Two mirrored ASA skins, 1.6 mm thick, meet edge to edge on a hull's centre plane, and this piece joins them from inside round the stern. From the transom's outer face and the deck's crown, the deck's underside is at -1.6 mm, the transom's inner face at 1.6 mm and the inside of the keel at -218.4 mm; the outer corners have 8 mm radii. Near the seam the bottom rises about 15 degrees to each side, and deck and transom slope 3 degrees. A hollow rib runs down the transom along the seam, and leaves its inner face open for about 3.6 mm on each side. A block interrupts the deck seam from 247 mm forward. Along the keel, another strip 1 mm thick lies on the skins from 320 mm forward, and the two must join. If the hull is pushed under, the seam carries about 0.25 N per millimetre. Four are needed a year.

A flat strip would have to bend round two tight corners and a V-shaped bottom at once. Printed in PA12, the piece comes out in the skins' own shape, offset 0.1 mm for glue, and four a year justify no mould.

It is 28 mm wide, so each skin gets a 14 mm lap, or 10 mm along the transom's hollow rib. At 0.25 N/mm the glue sees at most 0.25 / 10 = 0.03 MPa, so 1 mm of thickness is enough and the strip can still give a little to meet the skins.

The deck run stops at the block, at 246.9 mm. The keel run goes on to the next strip. There it thickens inward from 308 mm, and from 320 to 332 mm it continues as a tongue 1 mm thick, raised 1.1 mm. That lies over the neighbour with 0.1 mm for glue, so the seam has no gap at the joint.

The part in CadQuery (millimetres):

```python
"""Stern strip."""

import math
import cadquery as cq

DECK = 340
HULL_HALF = 70
SKIN = 1.6
GLUE_LINE = 0.1
HULL_DRAFT = 3
EDGE_R = 8
BAND_STEP, BAND_BLEND = 1.5, 9
HULL_LINES = (700, HULL_HALF, 0, -32, -165, -220)  # x, half breadth, deck, crease, chine, keel
STATIONS = (265, 590, 915)
STRIP_W, STRIP_T = 28, 1  # laps the seam from inside
STRIP_JOINTS, STRIP_LAP = (320, 600, 885), 12  # along the keel, where each length laps over the next one forward
HARD_W = 36
HARD_DEPTH = 41


def polar(r, degrees):
    return r * math.cos(math.radians(degrees)), r * math.sin(math.radians(degrees))


FALL = math.tan(math.radians(HULL_DRAFT))
HARD_BAY = HARD_W + 2 * GLUE_LINE


def block(x, y, z):
    """A box between two values on each axis."""
    size = [b - a for a, b in (x, y, z)]
    return cq.Workplane("XY").box(*size, centered=False).translate((x[0], y[0], z[0]))


def both(half):
    return -half, half


def hull_section(x, half, deck, crease, chine, keel, edge, lean=0.0):
    """Half a frame: crowned deck, round edge, sheer band, flat side and round bilge."""
    r, low = min(edge, 0.7 * half, 0.55 * (deck - crease)), half - BAND_STEP * min(1, half / 50)
    side, blend = deck - (half - r) * FALL, min(BAND_BLEND, (crease - chine) / 2)
    return (
        cq.Workplane(cq.Plane(origin=(x, 0, 0), xDir=(lean, 1, 0), normal=(1, -lean, 0)))
        .moveTo(0, deck)
        .lineTo(half - r, side)
        .bezier([(half - r, side), (half - 0.45 * r, side - 0.55 * r * FALL), (half, side - 0.45 * r), (half, side - r)])
        .lineTo(half, crease)
        .bezier([(half, crease), (half, crease - blend / 3), (low, crease - 2 * blend / 3), (low, crease - blend)])
        .lineTo(low, chine)
        .bezier([(low, chine), (low, chine - 0.6 * (chine - keel)), (0.55 * low, keel + 0.15 * low), (0, keel)])
        .close()
        .val()
    )


def hull_body(inset):
    """The port half of the hull's stern as a plain solid, so far inside its outer face."""
    edge = EDGE_R - inset
    x_mid, half, deck, crease, chine, keel = HULL_LINES
    half, deck, keel = half - inset, deck - inset, keel + inset
    rounding = [(edge - along, edge - across) for along, across in (polar(edge, a) for a in range(0, 91, 15))]
    stern = [hull_section(inset + x, half - i, deck - i, crease, chine, keel + i, edge - 0.7 * i, FALL) for x, i in rounding]
    midship = hull_section(x_mid, half, deck, crease, chine, keel, edge)
    body = cq.Workplane(obj=cq.Solid.makeLoft(stern))
    return body.union(cq.Workplane(obj=cq.Solid.makeLoft([stern[-1], midship], True)))


def span(a, b):
    return block((a, b), both(STRIP_W), (-DECK, 1))


inset = SKIN + GLUE_LINE
start, end = 0, STRIP_JOINTS[0]

strip = (
    hull_body(inset)
    .intersect(block((start + GLUE_LINE, end + STRIP_LAP), (-1, STRIP_W / 2), (1 - DECK, 1)))
    .cut(block((STATIONS[0] - HARD_BAY / 2, STATIONS[2] + HARD_BAY / 2), both(STRIP_W), (-HARD_DEPTH, 0)))
    .cut(hull_body(inset + STRIP_T).intersect(span(start - 1, end - STRIP_LAP)))
    .cut(hull_body(inset + 2 * STRIP_T + GLUE_LINE))
    .cut(span(end, end + 2 * STRIP_LAP).cut(hull_body(inset + STRIP_T + GLUE_LINE)))
)

result = strip.union(strip.mirror("XZ"))
```
